- Joins the body of a small aircraft to its rear rotor and tail, with their leads inside.
- Datum: front end; distances run aft along the axis.
- 0 to 42: slides into a socket of 18.3 mm bore. An M3 lock screw enters from below at 20, into the threaded insert of a 15.7 mm plug glued inside the boom at 13 to 27.
- 117 to 145: a two-piece clamp of 18 mm bore carries the rotor. A 3 mm dowel from above, at 120.5, keeps it upright.
- 146 to 168: the cradle of the aircraft's rear legs, 18.3 mm bore, lies under the boom. Their feet stand at about 173.
- 94: leads leave downward through a grommet made for a 9 mm hole in a 1 mm wall.
- 186 to 275: the tail fitting, 18.3 mm bore, with a 3 mm cross pin at 212.
- Loads: 20 N up at 131 and 5 N either way at 355. The aircraft weighs 26 N and also lands on the rear legs.
- The rotor's speed controller is bolted to the clamp and has to shed heat.
- 300 a year.

The neighbours set the diameter, length and hole positions. What remains is the material, and whether a 1 mm wall is enough.

With both loads upward, the bending moment at the socket's mouth is 20 x 89 + 5 x 313 = 3,350 N mm. An 18 x 1 mm tube has a section modulus of 215 mm³, so the stress is 16 MPa. The 9 mm grommet hole, on the stressed underside, brings its own section to a similar figure before the local rise at its edge. Aluminium has ample reserve for both.

A hard landing is worse. I take three times the aircraft's weight, all on the rear legs: 78 N at 173. That is 78 x 131 = 10,200 N mm and 48 MPa at the socket's mouth, and about 50 MPa at the grommet hole. Even tripled at the hole's edge, 150 MPa stays well below the yield strength of 6061-T6, about 240 MPa. The 1 mm wall is enough.

Carbon tube would weigh about 24 g against 40 g. I accept the extra 16 g: 6061-T6 takes the clamp and five drilled walls without splitting, and it conducts the controller's heat away.

It is drawn tube, sawn to 275 mm. One jig drills every hole, which keeps the rotor and tail square to each other. The dowel and cross-pin holes are 3.1 mm, the lock hole 3.4 mm. The leads run over both sawn ends and past the holes, and sharp edges or burrs would cut into them. So the inner edge of both ends has a 0.3 mm bevel, and before anodising a flexible hone is drawn through the bore to deburr every hole inside. The holes get no bevel, because the grommet needs the full 1 mm wall. Black anodising finishes it.

The part in FreeCAD (millimetres):

```python
"""Boom. Its axis is y, which points aft, and its front end lies at y = 180; z points up."""

import FreeCAD as App
import Part
from FreeCAD import Vector

BOOM_D = 18
BOOM_WALL = 1
BOOM_BEVEL = 0.3  # of the inner edge of both ends, which the leads run over
BOOM_Y = (180, 455)
BOOM_LOCK_Y, BOOM_PIN_Y, BOOM_LEAD_Y, BOOM_HOLES = 200, 392, 274, (3.4, 3.1, 9)  # for lock screw, pins and grommet
REAR_Y = 311
DOWEL_Y = -10.5


def rod(start, end, d, end_d=None):
    """A cylinder or cone between two points."""
    start = Vector(*start)
    way = Vector(*end) - start
    if end_d:
        return Part.makeCone(d / 2, end_d / 2, way.Length, start, way)
    return Part.makeCylinder(d / 2, way.Length, start, way)


boom = rod((0, BOOM_Y[0], 0), (0, BOOM_Y[1], 0), BOOM_D)
boom = boom.cut(rod((0, BOOM_Y[0], 0), (0, BOOM_Y[1], 0), BOOM_D - 2 * BOOM_WALL))
for end, way in zip(BOOM_Y, (1, -1)):
    boom = boom.cut(rod((0, end, 0), (0, end + way * BOOM_BEVEL, 0), BOOM_D - 2 * (BOOM_WALL - BOOM_BEVEL), BOOM_D - 2 * BOOM_WALL))
# All holes are deburred inside with a flexible hone, before anodising
boom = boom.cut(rod((0, BOOM_LOCK_Y, -12), (0, BOOM_LOCK_Y, 0), BOOM_HOLES[0]))
boom = boom.cut(rod((-12, BOOM_PIN_Y, 0), (12, BOOM_PIN_Y, 0), BOOM_HOLES[1]))
boom = boom.cut(rod((0, REAR_Y + DOWEL_Y, 0), (0, REAR_Y + DOWEL_Y, 12), BOOM_HOLES[1]))
boom = boom.cut(rod((0, BOOM_LEAD_Y, -12), (0, BOOM_LEAD_Y, 0), BOOM_HOLES[2]))

result = boom
Part.show(result)
```
